- Front end plug of an underwater vehicle's dry hull; it also houses the camera. 1,500 a year.
- Datum: the tube's end face, z outward, y up from its axis.
- Tube: 90 mm outside; mouth 86.4 mm to 6 mm deep, a taper to 8.2 mm, then an 85 mm seal seat to 20 mm. Four radial M3, 3.5 mm deep in it, at 45° and every 90°.
- Frame: rests at y 18, two M4 at x ±34, z 5.
- Window: glass 59 x 30 mm on z 63, centre y -3.5; its frame takes M2.5 at (±34, ±3.8) from that centre.
- Camera behind it: 45.6 x 18.6 mm, 21.5 deep, two M2 at ±18.5.
- Card holder: M20 x 1 from below, z 24.5, seated at y -26.
- Video board: 45 mm square, M2.5 on a 38 mm square, seated at z 2, 4 W.
- Compass: two M2 13 apart, y 14, far from the battery behind.
- Flat cables pass from camera to board's rear.
- 10 bar of sea water.

One piece of 6061-T6 replaces a plug, a neck and a camera box, and saves the seals between them. Spigot, neck and head are turned; pockets, ledges and flats are milled; then it is hard anodised.

The spigot is 84.9 mm with two grooves at 81 mm, so 2.5 mm O-rings are squeezed by 20%. Bays between the screw holes hollow it out.

The neck is 60 mm across with a 44 mm bore set 3 mm above the axis. This leaves 7 mm of metal under the card holder's flat, where a centred bore would leave 4. The neck's thinnest wall, 5 mm, sees about 1 x 30 / 5 = 6 MPa.

A notch 28 mm wide and 5 mm deep lets the flat cables over the video board's edge. The board's four corners rest on the metal round the bore, which takes its 4 W to the sea. The compass sits on the neck's floor at z 36. The head is cut to eight sides, and an O-ring groove surrounds the camera's pocket.

CAD program (FreeCAD, mm):

```python
"""Front closure."""

import math
import FreeCAD as App
import Part
from FreeCAD import Vector

HULL_Z = 61
TUBE_FRONT = -97
TUBE_D = 90
SEAT_D = 85
MOUTH_D, MOUTH_L, MOUTH_RAMP = 86.4, 6, 2.2  # wider than the O-rings, so that they pass the screw holes untouched
FLANGE_T, SPIGOT_PLAY, SPIGOT_L, RECESS_D, RECESS_Z, RECESS_STEP_D, RECESS_STEP_Z = 10, 0.1, 19, 66, 2, 77, -9
SPIGOT_D, COLLAR_D = SEAT_D - SPIGOT_PLAY, MOUTH_D - SPIGOT_PLAY
GROOVE_D = 81
GROOVE_W = 3.15
GROOVE_ZS = (-10, -15.2)
HULL_SCREW_Z, HULL_SCREW_ANGLES = -3.5, (45, 135, 225, 315)
BAY_W, BAY_SWEEP, BAY_Z = 12, 50, -3  # the spigot is hollowed out between the screws
BAY_R = (RECESS_STEP_D - BAY_W) / 2 - 0.2
LEDGE_X, LEDGE_H, LEDGE_R, LEDGE_SCREW_X = 29, 18, 2.7, 34
HULL_SCREW_DEEP = 5
LEDGE_SCREW_DEEP = 8.5
VIDEO_DEEP = 5.3
GLAND_W = 2
GLAND_DEEP = 1.15
NECK_D, NECK_BORE, NECK_BORE_Z, HEAD_Z, HEAD_T, HEAD_BLANK_D, HEAD_CUT = 60, 44, 36, 63, 8, 80, 18
NECK_RISE = 3  # the bore lies so far above the axis, toward the flat cables' notch
NOTCH_W, NOTCH_TOP, NOTCH_DEEP, NOTCH_R, EDGE_BREAK = 28, 27, 5, 3.2, 0.2  # the flat cables pass over the video module in it
VIDEO_PITCH = 38
COMPASS_UP = 14
COMPASS_PITCH = 13
CAMERA_Z = 57.5
HEAD_W, HEAD_H, HEAD_SIDE, HEAD_TOP, HEAD_CORNER = 76, 34, 12, 52, 3
POCKET_W, POCKET_H, POCKET_R, POCKET_STEP, CAVE_W, CAVE_H, CAVE_DEEP, PASSAGE_W, PASSAGE_H = 50, 21, 5.2, 6, 46, 19, 22, 20, 12
WINDOW_SEAL_OUT = 2.2  # from the pocket's wall to the middle of the groove
BEZEL_SCREW = (34, 3.8)
CAMERA_SCREW_X = 18.5
CAMERA_DEEP = 3.7
CARD_Y = -121.5
CARD_FLAT = 26
WELL_THREAD_D = 20
WELL_COLLAR_D = 20.5
THREADS = {2: 0.4, 2.5: 0.45, 3: 0.5, 4: 0.7}
SIDES = (1, -1)
X, Y, Z = Vector(1, 0, 0), Vector(0, 1, 0), Vector(0, 0, 1)


def tan(angle):
    return math.tan(math.radians(angle))


def both(spots):
    """Each spot to port, then to starboard."""
    return [(side * spot[0], *spot[1:]) for spot in spots for side in SIDES]


def quarters(x, y):
    return both([(x, y), (x, -y)])


def placed(shape, spot, rotation=App.Rotation()):
    return shape.transformed(App.Placement(spot, rotation).toMatrix())


def polar(radius, angle, z=0):
    return Vector(radius * math.cos(math.radians(angle)), radius * math.sin(math.radians(angle)), z)


def turned(outline):
    """A solid of revolution about z from its (radius, z) outline."""
    points = [Vector(r, 0, z) for r, z in outline]
    return Part.Face(Part.makePolygon(points + points[:1])).revolve(Vector(0, 0, 0), Z, 360)


def rod(d, start, end):
    return Part.makeCylinder(d / 2, end - start, Vector(0, 0, start))


def round_corners(prism, radius):
    """The upright prism with its vertical edges rounded."""
    return prism.makeFillet(radius, [e for e in prism.Edges if e.BoundBox.ZLength > prism.BoundBox.ZLength / 2])


def rounded_block(width, height, radius, deep):
    """A block with rounded corners, centred on z and going down from z = 0."""
    return round_corners(Part.makeBox(width, height, deep, Vector(-width / 2, -height / 2, -deep)), radius)


def drill_depth(d, deep):
    return deep + 2 * THREADS[d]


def tapped(d, deep):
    """A blind tapped hole going down from z = 0, with its core hole and drill point."""
    core, end = (d - THREADS[d]) / 2, drill_depth(d, deep)
    return turned([(0, 0), (d / 2, 0), (d / 2, -deep), (core, -deep), (core, -end), (0, -end - core * tan(20))])


def gland(d, deep, ring_bore=None):
    """A tapped port going down from z = 0, with the counterbore for its O-ring."""
    seat = (ring_bore or d) / 2 + GLAND_W
    return turned([(0, 0), (seat, 0), (seat, -GLAND_DEEP), (d / 2, -GLAND_DEEP), (d / 2, -deep), (0, -deep)])


FLIP = App.Rotation(X, 180)


def spigot_outline():
    """From the spigot's end to the flange's outer face."""
    return [(SPIGOT_D / 2 - 0.5, -SPIGOT_L), (SPIGOT_D / 2, 1 - SPIGOT_L), (SPIGOT_D / 2, 0.5 - MOUTH_L - MOUTH_RAMP), (COLLAR_D / 2, 0.3 - MOUTH_L), (COLLAR_D / 2, 0),
            (TUBE_D / 2, 0), (TUBE_D / 2, FLANGE_T - 0.5), (TUBE_D / 2 - 0.5, FLANGE_T)]


LEDGE_SCREWS = [Vector(x, LEDGE_H, FLANGE_T / 2) for x, in both([(LEDGE_SCREW_X,)])]


def bay():
    """An arc-shaped slot about the +x direction, going down from BAY_Z."""
    half, r = BAY_SWEEP / 2, BAY_W / 2
    outer, inner = BAY_R + r, BAY_R - r
    edges = [
        Part.Arc(polar(outer, -half), polar(outer, 0), polar(outer, half)).toShape(),
        Part.Arc(polar(outer, half), polar(BAY_R, half) + polar(r, half + 90), polar(inner, half)).toShape(),
        Part.Arc(polar(inner, half), polar(inner, 0), polar(inner, -half)).toShape(),
        Part.Arc(polar(inner, -half), polar(BAY_R, -half) + polar(r, -half - 90), polar(outer, -half)).toShape(),
    ]
    slot = Part.Face(Part.Wire(edges)).extrude(Vector(0, 0, -SPIGOT_L))
    return slot.translated(Vector(0, 0, BAY_Z))


def closure(inner, outer):
    """The turned body between these inner and outer outlines, with the spigot's two grooves, its bays and screw holes, and the ledges for the frame."""
    part = turned([*inner, *spigot_outline(), *outer])
    for z in GROOVE_ZS:
        part = part.cut(rod(TUBE_D, z - GROOVE_W / 2, z + GROOVE_W / 2).cut(rod(GROOVE_D, z - GROOVE_W / 2, z + GROOVE_W / 2)))
    for i in range(len(HULL_SCREW_ANGLES)):
        part = part.cut(bay().rotated(Vector(0, 0, 0), Z, i * 360 / len(HULL_SCREW_ANGLES)))
    for angle in HULL_SCREW_ANGLES:
        outward = App.Rotation(Z, angle) * App.Rotation(Y, 90)
        part = part.cut(placed(tapped(3, HULL_SCREW_DEEP), polar(COLLAR_D / 2, angle, HULL_SCREW_Z), outward))
    for x, z in both([(LEDGE_X + FLANGE_T, FLANGE_T)]):
        ledge = rounded_block(2 * FLANGE_T, 2 * FLANGE_T, LEDGE_R, TUBE_D / 2)
        part = part.cut(placed(ledge, Vector(x, LEDGE_H, z), App.Rotation(X, 90)))
    for place in LEDGE_SCREWS:
        part = part.cut(placed(tapped(4, LEDGE_SCREW_DEEP), place, App.Rotation(X, -90)))
    return part.removeSplitter()


def front_recess():
    return [(RECESS_STEP_D / 2, -SPIGOT_L), (RECESS_STEP_D / 2, RECESS_STEP_Z), (RECESS_D / 2, RECESS_STEP_Z), (RECESS_D / 2, RECESS_Z), (0, RECESS_Z)]


COMPASS_SCREWS = both([(COMPASS_PITCH / 2, COMPASS_UP)])


def head_block():
    """The eight-sided head that the bezel covers, going down from z = 0."""
    corners = [(HEAD_W / 2, HEAD_SIDE / 2), (HEAD_TOP / 2, HEAD_H / 2), (-HEAD_TOP / 2, HEAD_H / 2), (-HEAD_W / 2, HEAD_SIDE / 2)]
    points = [Vector(x, y, -HEAD_CUT) for x, y in corners + [(-x, -y) for x, y in corners]]
    prism = Part.Face(Part.makePolygon(points + points[:1])).extrude(Vector(0, 0, HEAD_CUT))
    return round_corners(prism, HEAD_CORNER)


def window_seal_line(out=0):
    """Width, height and corner radius of the window's groove."""
    grow = WINDOW_SEAL_OUT + out
    return POCKET_W + 2 * grow, POCKET_H + 2 * grow, POCKET_R + grow


face = Vector(0, CAMERA_Z - HULL_Z, HEAD_Z)
neck, blank = NECK_D / 2, HEAD_BLANK_D / 2
card = Vector(0, -CARD_FLAT, TUBE_FRONT - CARD_Y)

part = closure(front_recess()[::-1], [(neck, FLANGE_T), (neck, HEAD_Z - HEAD_T), (blank, HEAD_Z - HEAD_T), (blank, HEAD_Z), (0, HEAD_Z)])
part = part.cut(Part.makeCylinder(NECK_BORE / 2, NECK_BORE_Z - RECESS_Z, Vector(0, NECK_RISE, RECESS_Z)))
notch = rounded_block(NOTCH_W, NOTCH_TOP, NOTCH_R, NOTCH_DEEP)
part = part.cut(placed(notch, Vector(0, NOTCH_TOP / 2, RECESS_Z + NOTCH_DEEP))).removeSplitter()

# the mouth of the bore and the notch in the recess's floor
mouth = [e for e in part.Edges
         if abs(e.BoundBox.ZMin - RECESS_Z) < 0.01 and abs(e.BoundBox.ZMax - RECESS_Z) < 0.01 and e.BoundBox.XLength < RECESS_D - 1]
part = part.makeChamfer(EDGE_BREAK, mouth)

part = part.cut(placed(rod(2 * TUBE_D, -HEAD_CUT, 0).cut(head_block()), face))
for sizes, deep in (((POCKET_W, POCKET_H, POCKET_R), POCKET_STEP), ((CAVE_W, CAVE_H, POCKET_R), CAVE_DEEP), ((PASSAGE_W, PASSAGE_H, POCKET_R), HEAD_Z - NECK_BORE_Z)):
    part = part.cut(placed(rounded_block(*sizes, deep), face))
seal = rounded_block(*window_seal_line(GLAND_W / 2), GLAND_DEEP).cut(rounded_block(*window_seal_line(-GLAND_W / 2), GLAND_DEEP))
part = part.cut(placed(seal, face))
for x, y in quarters(*BEZEL_SCREW):
    part = part.cut(placed(rod(2.5, -HEAD_T, 0), face + Vector(x, y, 0)))
for x, in both([(CAMERA_SCREW_X,)]):
    part = part.cut(placed(tapped(2, CAMERA_DEEP), face + Vector(x, 0, -CAVE_DEEP)))
part = part.cut(Part.makeBox(NECK_D, TUBE_D - CARD_FLAT, HEAD_Z - HEAD_CUT - FLANGE_T, Vector(-neck, -TUBE_D, FLANGE_T)))
part = part.cut(placed(gland(WELL_THREAD_D, CARD_FLAT - NECK_BORE / 4, WELL_COLLAR_D), card, App.Rotation(X, 90)))
for x, y in COMPASS_SCREWS:
    part = part.cut(placed(tapped(2, CAMERA_DEEP), Vector(x, y, NECK_BORE_Z), FLIP))
for x, y in quarters(VIDEO_PITCH / 2, VIDEO_PITCH / 2):
    part = part.cut(placed(tapped(2.5, VIDEO_DEEP), Vector(x, y, RECESS_Z), FLIP))

result = part.removeSplitter()
Part.show(result)
```
